A hose and its tool leads are held beside a robot's tool flange, and this part ties their holder to the flange. The flange is steel, with a plain rim 200 mm in diameter that is free for 26 mm behind the tool's face; it can't be drilled, and the fitter must be able to choose the holder's angle round it. The holder stands on a radial steel rod with an M16 thread 24 mm long, and the hose's middle lies 333 mm from the flange's axis, where it can pull with 300 N in any direction. Every gram here counts against the robot's payload. 1,500 a year.

With no holes allowed in the flange and a free choice of angle, friction has to hold. A split ring with a 200 mm bore grips the rim, closed by one M8 screw across a 3 mm slit.

The hose can twist it with 300 x 0.333 = 100 N m. At a screw force of 17 kN the grip is about 0.15 x 2π x 17 x 0.1 = 1.6 kN m, so even a poor fit holds.

The ring is 24 mm thick, within the 26 mm of free rim, and its wall is 13 mm. Opposite the slit a boss 44 mm wide stands out to 134 mm from the axis. That gives 34 mm of radial depth, enough for the rod's 24 mm of thread.

Aluminium 6061 weighs a third of steel. The outline is milled and the bore finished while the ring is still whole; only then is it slit, since cutting it open first would let it spring. The cross holes are drilled in a jig.

The M8 screw's head is 13 mm wide, and its inner edge reaches 1.5 mm over the 9 mm fillet at the root of the lug beside the slit. The fillet stands 0.1 mm proud there, and would tilt the head. So the clearance hole has a 15 mm spot face, sunk 0.5 mm into the lug's side so that it cleans up all round, and the head sits flat.

The model, in build123d:

```python
"""Clamp ring."""

import math
from collections import namedtuple
from build123d import *

Holes = namedtuple("Holes", "plane points d depth pitch blind reamed head", defaults=(0, False, False, None))
Seat = namedtuple("Seat", "plane face bores floor rough cone", defaults=((), None, 5, 0))


def facing(origin, normal, x_dir=None):
    """The plane at origin that looks along normal; its x is the piece's x, or its y on end faces."""
    return Plane(origin, x_dir or ((0, 1, 0) if abs(normal[0]) > 0.7 and not normal[1] else (1, 0, 0)), normal)


UP = (0, 0, 1)
LEFT = (0, 1, 0)
RIGHT = (0, -1, 0)
FRONT = (1, 0, 0)
PITCH = {4: 0.7, 5: 0.8, 6: 1, 8: 1.25, 10: 1.5, 12: 1.75, 16: 2}  # ISO 261 coarse
CLEAR = {4: 4.5, 5: 5.5, 6: 6.6, 8: 9, 10: 11, 12: 13.5, 16: 17.5}  # ISO 273 medium
DRILL_POINT = 140
LEAD_IN = 1
SEAL_LEAD = 20


def tapped(plane, points, size, depth, blind=True):
    return Holes(plane, points, size, depth, PITCH[size], blind)


def clearance(plane, points, size, depth, head=None):
    return Holes(plane, points, CLEAR[size], depth, head=head)


ONE = [(0, 0)]
FLANGE_DIAMETER = 200
CLAMP_RING = 113
CLAMP_RING_THICKNESS = 24
CLAMP_BOSS, CLAMP_LUG, CLAMP_SLIT = (134, 44), (136, 36), 3  # reach and width
CLAMP_RING_HOLES = [tapped(facing((CLAMP_BOSS[0], 0, CLAMP_RING_THICKNESS / 2), FRONT), ONE, 16, CLAMP_BOSS[0] - FLANGE_DIAMETER / 2, blind=False),
                    clearance(facing((12 - CLAMP_LUG[0], -CLAMP_LUG[1] / 2, CLAMP_RING_THICKNESS / 2), RIGHT), ONE, 8, (CLAMP_LUG[1] - CLAMP_SLIT) / 2, (15, 0.5)),  # spot-faced, as the head reaches over the lug's fillet
                    tapped(facing((12 - CLAMP_LUG[0], CLAMP_LUG[1] / 2, CLAMP_RING_THICKNESS / 2), LEFT), ONE, 8, (CLAMP_LUG[1] - CLAMP_SLIT) / 2, blind=False)]
CLAMP_RING_BORE = Seat(facing((0, 0, CLAMP_RING_THICKNESS), UP), 0, [(FLANGE_DIAMETER, CLAMP_RING_THICKNESS)], rough=1)


def corners(points, closed=True):
    """For each corner (u, v) or (u, v, radius): the point, or the start, middle and end of its arc."""
    found = []
    for k, (u, v, *radius) in enumerate(points):
        here = Vector(u, v)
        if not radius or not radius[0] or not closed and k in (0, len(points) - 1):
            found.append((here,))
            continue
        back, on = ((Vector(*points[j % len(points)][:2]) - here).normalized() for j in (k - 1, k + 1))
        half = math.radians(back.get_angle(on)) / 2
        leg, rise = radius[0] / math.tan(half), radius[0] / math.sin(half) - radius[0]
        found.append((here + back * leg, here + (back + on).normalized() * rise, here + on * leg))
    return found


def outline(points, plane=Plane.XY):
    """The closed wire through these corners."""
    edges, found = [], corners(points)
    for corner, following in zip(found, found[1:] + found[:1]):
        if len(corner) == 3:
            edges.append(Edge.make_three_point_arc(*corner))
        if (following[0] - corner[-1]).length > 1e-6:
            edges.append(Edge.make_line(corner[-1], following[0]))
    return Wire(edges).transform_shape(plane.reverse_transform)


def sketch(points, plane=Plane.XY):
    return Face(outline(points, plane))


def spun(points, plane=Plane.XY):
    """A half section (radius, z), revolved about the plane's z."""
    return Solid.revolve(sketch(points, Plane.XZ), 360, Axis.Z).transform_shape(plane.reverse_transform)


def pilot_depth(holes):
    """How deep a blind hole is drilled at full size: three pitches past its thread, or 1.5 past its reamed length."""
    return holes.depth + 3 * holes.pitch + 1.5 * holes.reamed


def pilot_size(holes):
    return round(20 * (holes.d - holes.pitch)) / 20 if holes.pitch else holes.d - (0.25 if holes.d > 13 else 0.2) * holes.reamed


def drill(*groups, above=6):
    """Cuts groups of holes in the piece that is being built."""
    cutters = []
    for holes in groups:
        r, small = holes.d / 2, pilot_size(holes) / 2
        mouth = [(holes.head[0] / 2, above), (holes.head[0] / 2, -holes.head[1]), (r, -holes.head[1])] if holes.head else [(r, above)]
        end = [(r, -holes.depth - 0.5 - 3 * (holes.depth > 30)), (0, -holes.depth - 0.5 - 3 * (holes.depth > 30))]
        if holes.blind:
            deep = pilot_depth(holes)
            end = [(r, -holes.depth), *([(small, -holes.depth), (small, -deep)] if small < r else []), (0, -deep - small / math.tan(math.radians(DRILL_POINT / 2)))]
        cutter = spun([(0, above), *mouth, *end])
        cutters += [holes.plane.location * Pos(u, v) * cutter for u, v in holes.points]
    add(cutters, mode=Mode.SUBTRACT)


def bore(*seats):
    """Faces and bores seats in the piece that is being built; the first bore of each has a lead-in."""
    cutters = []
    for seat in seats:
        above = seat.rough
        points, level = [(0, above)] + ([(seat.face / 2, above), (seat.face / 2, 0)] if seat.face else []), 0
        for k, (d, depth) in enumerate(seat.bores):
            depth += 3 * (k == len(seat.bores) - 1 and seat.floor is None)
            mouth = ([] if seat.face else [(d / 2 + LEAD_IN, above)]) + [(d / 2 + LEAD_IN, 0), (d / 2, -LEAD_IN)]
            cone = [(d / 2 + seat.cone, level), (d / 2, level - seat.cone / math.tan(math.radians(SEAL_LEAD)))]
            points += (mouth if k == 0 else cone if seat.cone and k == len(seat.bores) - 1 else [(d / 2, level)]) + [(d / 2, -depth)]
            level = -depth
        cutters.append(spun(points + [(0, level)], seat.plane))
    add(cutters, mode=Mode.SUBTRACT)


def eared_disc(radius, *ears):
    """A disc with ears (angle, reach, width)."""
    with BuildSketch() as shape:
        Circle(radius)
        for angle, reach, width in ears:
            with PolarLocations(reach / 2, 1, angle):
                RectangleRounded(reach, width, 4)
        fillet(shape.vertices().filter_by(lambda v: abs(math.hypot(v.X, v.Y) - radius) < 0.01 and abs(v.Y) > 0.01), 9)
    return shape.face()


def clamp_outline():
    return eared_disc(CLAMP_RING, (0, *CLAMP_BOSS), (180, *CLAMP_LUG))


with BuildPart() as part:
    extrude(clamp_outline(), CLAMP_RING_THICKNESS, UP)
    bore(CLAMP_RING_BORE)
    Box(CLAMP_LUG[0] + 1, CLAMP_SLIT, CLAMP_RING_THICKNESS, align=(Align.MAX, Align.CENTER, Align.MIN), mode=Mode.SUBTRACT)
    drill(*CLAMP_RING_HOLES)

result = part.part
```
